- Stands on a cross slide behind a gantry beam, and holds the slide's rack drive and a post that tows an energy chain.
- Datum: x = 0 at the slide's middle, z = 0 on the slide plate's top, which ends at x = 375; y is measured back from the part's rear face.
- Drive: its plate lies on the rear face, with slots for four M12 screws on 190 (x) by 140 (z). The pinion's axis is at x = 20, z = 186.
- A pinion 102 across and a neck 76 across reach forward to the rack, which starts 133 mm in front of the rear face. The drive is lifted out upwards.
- Tow post: 160 wide, on the rear face at x = 360, with holes for four M8 screws on a 100 mm square about z = 213; drag about 100 N, 0.9 m up.
- Peak drive force at z = 138, 148 mm in front of the rear face: 7 kN along x, 2.5 kN across, 2.7 kN up.
- 40 a year.

The large force runs along x, so a plate that stands along x takes its thrust in its own plane. It is S235, 550 wide, 303 high and 30 thick, plasma cut and welded to the slide along its foot.

Across the plate, 2.5 kN acts 138 mm up, and 2.7 kN lifts 133 mm in front of its middle. At the weld, 505 mm long, that gives 704 N m / 75,750 mm³, about 9 MPa. The 7 kN acts just as far in front and twists the plate by 931 N m: over the 190 mm between the drive's screws, 4.9 kN pushes one side of the slot back and pulls the other forward, 186 mm up on average. If only the 150 mm of weld on the shorter side of the pinion's axis takes its share, 911 N m / 22,500 mm³ adds 41 MPa. About 50 MPa in all is far below the 225 MPa at which S235 of this thickness yields, so no gussets are needed.

A slot 130 wide, rounded about the pinion's axis, opens at the top edge. The neck passes through it and leaves at the top as the drive is lifted out; the pinion rises in front of the plate.

Beside the slot are four M12 threads for the drive's plate. Four M8 threads on a 100 mm square take the tow post. At 30 mm of thickness all of them have far more depth than they need.

The part in FreeCAD (millimetres):

```python
"""Upright. Carries the cross drive and the tow post behind the beam.

Here z runs up from the floor: the slide plate's top, the brief's z = 0, lies at 3336.8.
"""

import math
import FreeCAD as App
import Part
from FreeCAD import Vector

SEAT_STOCK = 0.4
BLOCK_H = 42
PINION_TEETH = 30
TOOTH_PITCH = 10
PINION_R = PINION_TEETH * TOOTH_PITCH / (2 * math.pi)
DECK_T = 30
MOTOR_PLATE_HOLES = (140, 190)
DRIVE_SLOT = 130
BEAM_Z = 3390
CROSS_SEAT_BAR = 12
CROSS_RACK_Z = 3475
CROSS_SEAT_T = CROSS_SEAT_BAR - SEAT_STOCK
SLIDE_TOP = BEAM_Z - CROSS_SEAT_T - BLOCK_H
CROSS_DRIVE_X, UPRIGHT_X0, UPRIGHT_X1, UPRIGHT_TOP = 20, -130, 420, 3640  # behind the beam
TOW_X = 360
TOW_Z0 = 3470
TOW_BOLTS = (100, 100)
EDGE_BREAK = 0.3  # chamfer on the cut edges; edge = 0 leaves them as cut


def corners(w, h, at):
    return [(at[0] + i * w / 2, at[1] + j * h / 2) for i in (-1, 1) for j in (-1, 1)]


def tapped_through(spots, m, t):
    """Threads stand at their major diameter."""
    return [Part.makeCylinder(m / 2, t + 2, Vector(x, 1, z), Vector(0, -1, 0)) for x, z in spots]


def break_edges(part, size):
    """Chamfers both sides of a sheet's cut faces."""
    if not size:
        return part
    return part.makeChamfer(size, [e for e in part.Edges if e.BoundBox.YLength < 1])


CROSS_PINION_Z = CROSS_RACK_Z + PINION_R
TOW_SCREWS = corners(*TOW_BOLTS, (TOW_X, TOW_Z0 + 80))
UPRIGHT_HOLES = tapped_through(corners(*reversed(MOTOR_PLATE_HOLES), (CROSS_DRIVE_X, CROSS_PINION_Z)), 12, DECK_T) + tapped_through(TOW_SCREWS, 8, DECK_T)
edge = EDGE_BREAK

bottom = SLIDE_TOP + SEAT_STOCK
slot_x0 = CROSS_DRIVE_X - DRIVE_SLOT / 2
slot_x1 = CROSS_DRIVE_X + DRIVE_SLOT / 2

# The outline, with the drive slot open at the top
slot_left = Vector(slot_x0, 0, CROSS_PINION_Z)
slot_low = Vector(CROSS_DRIVE_X, 0, CROSS_PINION_Z - DRIVE_SLOT / 2)
slot_right = Vector(slot_x1, 0, CROSS_PINION_Z)
sides = Part.makePolygon([
    slot_right,
    Vector(slot_x1, 0, UPRIGHT_TOP),
    Vector(UPRIGHT_X1, 0, UPRIGHT_TOP),
    Vector(UPRIGHT_X1, 0, bottom),
    Vector(UPRIGHT_X0, 0, bottom),
    Vector(UPRIGHT_X0, 0, UPRIGHT_TOP),
    Vector(slot_x0, 0, UPRIGHT_TOP),
    slot_left,
])
slot_end = Part.Arc(slot_left, slot_low, slot_right).toShape()
outline = Part.Wire(sides.Edges + [slot_end])

part = Part.Face(outline).extrude(Vector(0, -DECK_T, 0))
part = break_edges(part, edge)
part = part.cut(UPRIGHT_HOLES)

result = part
Part.show(result)
```
